Please design the support for one ear of a micro servo that lies on its side in a small robot. A mirrored one holds the other ear.

It stands in a plastic channel 6.2 mm wide and 4 mm deep, open at the top. Use the channel floor, its centreline and the vertical plane of the ear's rear face as datums. An M3 screw goes down through the floor on the centreline, 9 mm behind the ear plane. The ear is 2 mm thick. Its M2 screw, 5 mm long, sits 10 mm above the floor and 1 mm to the right of the centreline, seen from in front of the ear. Pupils should not have to hold a loose nut behind the ear.

When the servo stalls, the harder-loaded of the two must take 26 N, pressing down 16 mm in front of the ear plane. The robot is used indoors. 1,000 of this hand a year.

An upright face and a floor screw call for a bent angle. Its 6 mm width fits the channel. Both legs are 14 mm long.

The load acts 16 + 9 = 25 mm from the floor screw: 26 × 25 = 650 N mm. If the section at that hole took it all, 3 mm steel would see 650 / ((6 − 3.2) × 3² / 6) = 155 MPa, below the 235 MPa yield of S235. At 2 mm it would be 348 MPa and would bend.

The 3 mm also gives the M2 thread its full grip: 5 mm of screw less the 2 mm ear. The thread is cut in the post, so there is no loose nut to hold. It sits 10 mm up and 1 mm aside, leaving 1 mm of steel beside it.

The blank is laser cut and bent at 3 mm inner radius. The bend swells the strip's edges by more than the 0.1 mm a side that the channel leaves, so they are ground back to 6 mm. The post is then drilled and tapped in a jig. Zinc plating protects it.

CAD program (CadQuery, mm):

```python
"""Servo post."""

import cadquery as cq

BEAM = 10
WEB = 2
HOLE = 3.2  # M3 clearance
STRIP_W = 6  # the post's width
CORNER_R = 1
WHEEL_D = 43
BASE_Z = WHEEL_D / 2  # height of the wheel axis and of the middle of the channel floor's thickness
STUB_Y = 30
REAR_Y = 60
SERVO_W = 12
SERVO_HOLES = 28
SERVO_POST_X, SERVO_EAR_X = 25, 16  # the posts' bolts, and their faces that carry the ears
POST_T, POST_R, POST_LEG, POST_TAP = 3, 3, 14, 2  # steel, as the load presses down 16 mm in front of the ear plane
POST_BOLT = SERVO_POST_X - SERVO_EAR_X
SERVO_Z = BASE_Z + BEAM / 2 + SERVO_W / 2
POST_EYE = ((REAR_Y - STUB_Y - SERVO_HOLES) / 2, SERVO_Z - BASE_Z - WEB / 2)  # aside and up from the foot

hand = 1

bend = POST_R + POST_T
aside, up = POST_EYE
part = (
    cq.Workplane("XZ")
    .moveTo(-POST_LEG, 0)
    .lineTo(-bend, 0)
    .tangentArcPoint((0, bend), relative=False)
    .lineTo(0, POST_LEG)
    .lineTo(-POST_T, POST_LEG)
    .lineTo(-POST_T, bend)
    .tangentArcPoint((-bend, POST_T), relative=False)
    .lineTo(-POST_LEG, POST_T)
    .close()
    .extrude(STRIP_W / 2, both=True)
    .edges("(|Z and <X) or (|X and >Z)")
    .fillet(CORNER_R)
)
part = (
    part.copyWorkplane(cq.Workplane("XY", origin=(0, 0, POST_T)))
    .pushPoints([(-POST_BOLT, 0)])
    .hole(HOLE)
)
part = (
    part.copyWorkplane(cq.Workplane("YZ"))
    .pushPoints([(hand * aside, up)])
    .hole(POST_TAP, POST_T)
)

result = part
```
